A piston rod pulls this bar down inside a gripper, and the bar drives both jaw links. Datum: midway between its two link pins, z up, x toward the links. 500 a year.

- Links: 12.6 mm wide, end radius 7 mm, on 7.92 × 31.75 mm dowels at x ±21.57, fast in the bar. They swing from 7° to 93° below level.
- Jaws: as wide as the bar. Opening, their inner faces swing past its ends, as near as x ±29.2 at z −3.5 and x ±27.2 at z −7.
- Guides: half-round grooves, 19.05 mm diameter, centred at y ±12, in anodised cheeks 32.4 mm apart.
- Rod from below: 15.85 mm, shoulder at z −3.5, pilot 10.97 × 2.5 mm, then 3/8-24 thread to z 15.
- Closed stop: flat wall at z −7, within x ±16; a seal lip stands 0.5 mm above it round the rod.
- Open stop: rubber pad at z 15.5, 19.5 mm wide, in a 20 mm pocket. The block round it reaches x ±12.7 and down to z 7.
- Pull 2.0 kN; thrust 8.1 kN from each link.
- Oily dust, little grease.

The bar slides on hard anodised aluminium with little grease, so it is phosphor bronze, milled from bar.

In plan it is a tongue crossed by two forks. The tongue's round ends measure 18.97 mm and run in the grooves with 0.08 mm of play. They keep the bar square when one jaw meets the part first. Each fork is 13 mm wide with 9.4 mm of bronze on either side to grip its dowel. Rounded roots suit the cutter.

The head is 18 mm wide and rises to z 15.5, where it meets the pad. Beside it the bar drops to z 5.5, so it passes under the surrounding block with 1.5 mm to spare, enough for the rubber's squeeze. The corners of its ends are cut back 3.5 mm and clear the swinging jaws by 0.6 mm; square ones would strike them.

Underneath, an 18.5 mm recess, 3.5 mm deep, takes the seal's lip and seats the rod's shoulder. An 11 mm pilot bore centres the rod, since the thread alone would not. Both pin holes are finished together.

The part in build123d (millimetres):

```python
"""Cross bar."""

import math
from collections import namedtuple
from build123d import *

INCH = 25.4
EDGE = 0.3  # broken edges, and the lead-in of small holes
LEAD_IN = 0.5  # lead-in of bores and seats
Thread = namedtuple("Thread", "name d pitch drill")
UNF_3_8 = Thread("3/8-24 UNF", 9.525, 1.058, 8.5)
PIVOT_X, PIVOT_Z = 1.625 * INCH, 3.875 * INCH
GUIDE_D, GUIDE_Y = 0.75 * INCH, 12  # half-round guideways in both cheeks
BORE = 2.25 * INCH
JAW_W = 1.25 * INCH
FORK_W = 13
HEEL_PIN_OUT, HEEL_PIN_DOWN = 0.1 * INCH, 0.825 * INCH
LINK_L = 0.95 * INCH
LINK_PIN_D, LINK_PIN_L = 0.312 * INCH, JAW_W  # as long as their forks are wide, so that the cheeks keep them in
BAR_W, BAR_EYE, BAR_CORNER, BAR_PRESS = LINK_PIN_L, 7, 3.5, 0.016  # the eyes reach BAR_EYE from their pins
BAR_HEAD, BAR_HEAD_W = 15.5, 18
BAR_NECK, BAR_NECK_W = 5.5, 5  # clears the centre block when the jaws are open
BAR_FORK_ROOT, BAR_FILLET, GUIDE_PLAY = 11, 3.3, 0.08
BAR_RECESS_D, BAR_RECESS_DEPTH = 18.5, 3.5  # takes the wiper lip and the rod's nose
ROD_D = 15.85
PILOT_D = 11
PILOT_DEPTH = 3
RATED = -4
GIVE = 0.24  # play and spring of pins, eyes and bearings along a link, which the toggle takes up at the full grip
WORKING_BAR = 5.5
FINGER_L = 2 * INCH
GRIP_RATED = 3200
EYE_FRICTION, SEAL_DRAG = 0.08, 40  # of the links' greased eyes under load, and of both sliding seals in N
PULL_AREA = math.pi / 4 * (BORE ** 2 - ROD_D ** 2)


def heel_pin(angle):
    """x and z of the right jaw's heel pin."""
    c, s = math.cos(math.radians(angle)), math.sin(math.radians(angle))
    return PIVOT_X + HEEL_PIN_OUT * c - HEEL_PIN_DOWN * s, PIVOT_Z - HEEL_PIN_OUT * s - HEEL_PIN_DOWN * c


def rated_slope():
    """The links' slope, in radians, at which the working pressure gives the rated grip after friction."""
    x, z = heel_pin(RATED)
    leverage = GRIP_RATED * FINGER_L / (PULL_AREA * WORKING_BAR / 10 - SEAL_DRAG)
    thrust_line = math.atan((PIVOT_Z - z - EYE_FRICTION * LINK_PIN_D / 2) / (leverage + x - PIVOT_X))
    return thrust_line - math.asin(EYE_FRICTION * LINK_PIN_D / LINK_L)


BAR_PIN_X = round(heel_pin(RATED)[0] + GIVE - LINK_L * math.cos(rated_slope()), 2)
BAR_REACH = BAR_PIN_X + BAR_EYE
UNDER = (Align.CENTER, Align.CENTER, Align.MAX)
FRONT = (0, -1, 0)
DOWN = (0, 0, -1)


def on_face(outward, *points):
    """Places for holes in a face that looks this way."""
    return Locations(*[Plane(point, z_dir=outward).location for point in points])


def bore(d, depth, lead_in=0.0):
    """A flat-bottomed or through hole at each place."""
    Cylinder(d / 2, depth, align=UNDER, mode=Mode.SUBTRACT)
    if lead_in:
        Cone(d / 2, d / 2 + lead_in, lead_in, align=UNDER, mode=Mode.SUBTRACT)


def cross_bar_plan():
    """The two forks, and the round-ended tongue that runs in the guideways, with a relief in each of its roots."""
    r = (GUIDE_D - GUIDE_PLAY) / 2
    root = math.degrees(math.asin((BAR_W / 2 - GUIDE_Y) / r))
    relief = Vector(0, GUIDE_Y) + Vector(r + BAR_FILLET, 0).rotate(Axis.Z, root)
    with BuildSketch() as plan:
        Rectangle(2 * BAR_REACH, BAR_W)
        SlotCenterToCenter(2 * GUIDE_Y, 2 * r, rotation=90)
        with GridLocations(2 * relief.X, 2 * relief.Y, 2, 2):
            Circle(BAR_FILLET, mode=Mode.SUBTRACT)
        with GridLocations(2 * (BAR_FORK_ROOT + BAR_REACH), 0, 2, 1):
            RectangleRounded(2 * BAR_REACH, FORK_W, BAR_FILLET, mode=Mode.SUBTRACT)
    return plan.sketch


head, eye = BAR_HEAD_W / 2, BAR_HEAD_W / 2 + BAR_NECK_W
with BuildPart() as bar:
    extrude(cross_bar_plan().moved(Location((0, 0, -BAR_EYE))), amount=BAR_EYE + BAR_HEAD)
    chamfer(bar.edges().group_by(Axis.Z)[0], LEAD_IN)  # it enters the guideways with this face
    with BuildSketch(Plane.XZ) as side_view:
        Polygon((0, -BAR_EYE), (BAR_REACH, -BAR_EYE), (BAR_REACH, BAR_EYE), (eye, BAR_EYE), (eye, BAR_NECK),
                (head, BAR_NECK), (head, BAR_HEAD), (0, BAR_HEAD), align=None)
        chamfer(side_view.vertices().group_by(Axis.X)[-1], BAR_CORNER)
        mirror(about=Plane.YZ)
    extrude(amount=GUIDE_Y + GUIDE_D, both=True, mode=Mode.INTERSECT)
    with on_face(DOWN, (0, 0, -BAR_EYE)):
        bore(UNF_3_8.d, BAR_EYE + BAR_HEAD)
        bore(BAR_RECESS_D, BAR_RECESS_DEPTH, EDGE)
    with on_face(DOWN, (0, 0, BAR_RECESS_DEPTH - BAR_EYE)):
        bore(PILOT_D, PILOT_DEPTH, EDGE)
    with on_face(FRONT, (BAR_PIN_X, -BAR_W / 2, 0), (-BAR_PIN_X, -BAR_W / 2, 0)):
        bore(LINK_PIN_D - BAR_PRESS, BAR_W, EDGE)

result = bar.part
```
